This bar runs down the outside of the thigh and links a hip hinge to a sliding thigh cuff. Distances are down from the hinge pin.

- Top: a channel 20.5 mm wide and 11.5 mm deep, open from 13 to 38 mm, with a clamp across its mouth. The bar is bedded there in epoxy, so that it has no play. Two M4 screws pass through at 18.5 and 33 mm; a plug bonded inside the bar can bear them.
- Cuff: slides on the bar through an opening of 20.7 x 12.7 mm, and locks at 318, 338 and 358 mm. A 4 mm stem crosses the bar fore and aft at the chosen height. A 6 mm nose on it enters the rear face to lock, and backs out to slide.
- Foot: a fitting on two M4 screws, at 375 and 384 mm.
- Loads: 25 Nm fore and aft or 16 Nm sideways at the top.
- Keep it light; it swings with every step. Sweat. 400 a year.

A swinging part wants its metal at the outside, so the bar is drawn 6061-T6 tube, 20 x 12 mm with a 1 mm wall, the long side fore and aft. With its rounded corners it bends to 25,000 / 298 = 84 MPa in that direction and 16,000 / 220 = 73 MPa sideways. At 12 mm deep it stands 0.5 mm proud of the channel, so the clamp grips it and not the channel's edges.

The tube is sawn to 377 mm, then milled and drilled. Four 4.5 mm holes take the end screws through the wide faces, close to the neutral line of fore-and-aft bending. A 4.2 mm slot through the front and rear walls, with end centres at 318 and 358 mm, guides the stem. Three 6.2 mm holes widen it in the rear wall only, and there the nose locks. The cuts sit low on the bar, where the bending moment has nearly died out. Anodising keeps sweat off the metal.

The model, in build123d:

```python
"""Thigh bar. y counts up from the hinge pin, so that places down the bar are negative. The cuff's stem runs in the slot; its nose enters one of the keyholes in the rear wall, which is +x."""

from build123d import *

CUFF_STEP, CUFF_SETTINGS = 20, 3
CLEAR = {2.5: 2.9, 3: 3.4, 4: 4.5}
BAR_W, BAR_T, BAR_WALL, BAR_R, BAR_TOP, BAR_END = 20, 12, 1, 1.5, -13, -390
BAR_SCREWS = (-18.5, -33)
LUG_SCREWS = (-375, -384)
BUTTON_Y = -358
BUTTON_STEM = 4
COLLAR_NOSE = (6, 2.5)
KEYHOLES = [BUTTON_Y + k * CUFF_STEP for k in range(CUFF_SETTINGS)]

with BuildPart() as bar:
    with BuildSketch(Plane.XZ.offset(-BAR_TOP)):
        RectangleRounded(BAR_W, BAR_T, BAR_R)
        RectangleRounded(BAR_W - 2 * BAR_WALL, BAR_T - 2 * BAR_WALL, BAR_R - BAR_WALL, mode=Mode.SUBTRACT)
    extrude(amount=BAR_TOP - BAR_END)
    with Locations(*[(0, y) for y in (*BAR_SCREWS, *LUG_SCREWS)]):
        Hole(CLEAR[4] / 2)
    with BuildSketch(Plane.YZ):
        SlotCenterPoint((KEYHOLES[1], 0), (KEYHOLES[0], 0), BUTTON_STEM + 0.2)
    extrude(amount=BAR_W, both=True, mode=Mode.SUBTRACT)
    with BuildSketch(Plane.YZ):
        with Locations(*[(y, 0) for y in KEYHOLES]):
            Circle(COLLAR_NOSE[0] / 2 + 0.1)
    extrude(amount=BAR_W, mode=Mode.SUBTRACT)

result = bar.part
```
